This part protects the ground shaft end of a small servo motor against knocks and rust in transport and storage, and is pulled off by hand at installation. The shaft end is 11.01 mm in diameter and 23 mm long, measured from a 17 mm shoulder, and a keyed version of the same motor has a key 4 mm wide whose top stands 7 mm from the axis; one part must fit both. It has to stay on when the motor is carried or turned over, and 4,000 are used a year.

A soft TPE moulding stretches over the shaft and holds without a clip. The bore opens with a 12 mm lead-in, is 11 mm wide 1 mm inside, and narrows to about 10.5 mm at its floor, so it grips hardest at the shaft's tip. The same taper lets the core out of the moulding.

The bore is 24.8 mm deep, which leaves 1.8 mm in front of the shaft. The end wall is 1.2 mm thick. A pocket on one side takes the key. It is 4 mm wide and reaches 7.2 mm from the axis at its mouth, and tapers inwards, so it stretches a little over the key; on a plain shaft it stays empty. An 18 mm rim, 1.8 mm thick, stiffens the mouth and gives the fingers an edge to pull.

CAD program (build123d, mm):

```python
"""Shaft cap. Open end at z = 0, with a pocket for the key of the keyed version."""

import math
from build123d import *

LEAD = 0.5  # lead-in chamfers
END_D = 11
CAP_D, CAP_L, CAP_WALL, CAP_RIM_D, CAP_RIM_T, CAP_KEY_W, CAP_KEY_R = 13.2, 26, 1.2, 18, 1.8, 6, 8.2


def both_sides(points):
    """A closed outline from its half on +y, listed from front to rear."""
    return [(x, -y, *r) for x, y, *r in points] + points[::-1]


def corners(points):
    """For each corner (x, y[, radius]) of a closed outline: where its arc starts and ends, its centre, and whether it turns left."""
    out = []
    for before, corner, after in zip(points[-1:] + points, points, points[1:] + points[:1]):
        p, radius = complex(*corner[:2]), corner[2] if len(corner) > 2 else 0
        a, b = p - complex(*before[:2]), complex(*after[:2]) - p
        a, b = a / abs(a), b / abs(b)
        bend = math.atan2((b / a).imag, (b / a).real)
        reach = radius * math.tan(abs(bend) / 2)
        centre = p - a * reach + a * 1j * math.copysign(radius, bend)
        out.append((*[(q.real, q.imag) for q in (p - a * reach, p + b * reach, centre)], bend > 0))
    return out


def outline(points, plane=Plane.XY):
    """A sketch from corners (x, y[, radius])."""
    path = corners(list(points))
    with BuildSketch(plane) as sketch:
        with BuildLine():
            for (start, end, centre, left), following in zip(path, path[1:] + path[:1]):
                if start != end:
                    RadiusArc(start, end, math.dist(start, centre) * (-1 if left else 1))
                if math.dist(end, following[0]) > 1e-6:
                    Line(end, following[0])
        make_face()
    return sketch.sketch


def oblong(x0, x1, half, r=0):
    return both_sides([(x0, half, r), (x1, half, r)])


def revolved(profile):
    """A solid of revolution about z from corners (radius, z[, fillet])."""
    with BuildPart() as part:
        revolve(outline(profile, Plane.XZ), axis=Axis.Z)
    return part.part


with BuildPart() as part:
    with BuildSketch():
        Circle(CAP_D / 2 + 0.25)
        with Locations((0, -CAP_KEY_R / 2)):
            RectangleRounded(CAP_KEY_W + 0.5, CAP_KEY_R + 0.5, 1.6)
    extrude(amount=CAP_L, taper=0.7)
    fillet(part.edges().group_by(Axis.Z)[-1], 1.1)
    add(revolved([(0, 0), (CAP_RIM_D / 2, 0), (CAP_RIM_D / 2 - 0.1, CAP_RIM_T, 0.8), (0, CAP_RIM_T)]))
    add(revolved([(0, 0), (END_D / 2 + LEAD, 0), (END_D / 2, 1), (END_D / 2 - 0.24, CAP_L - CAP_WALL, 0.6), (0, CAP_L - CAP_WALL)]), mode=Mode.SUBTRACT)
    extrude(outline([(x, y - (CAP_KEY_R - CAP_WALL) / 2, r) for x, y, r in oblong(-2, 2, (CAP_KEY_R - CAP_WALL) / 2 + 0.2, 0.6)]), CAP_L - CAP_WALL - 0.6, taper=0.7, mode=Mode.SUBTRACT)

result = part.part
```
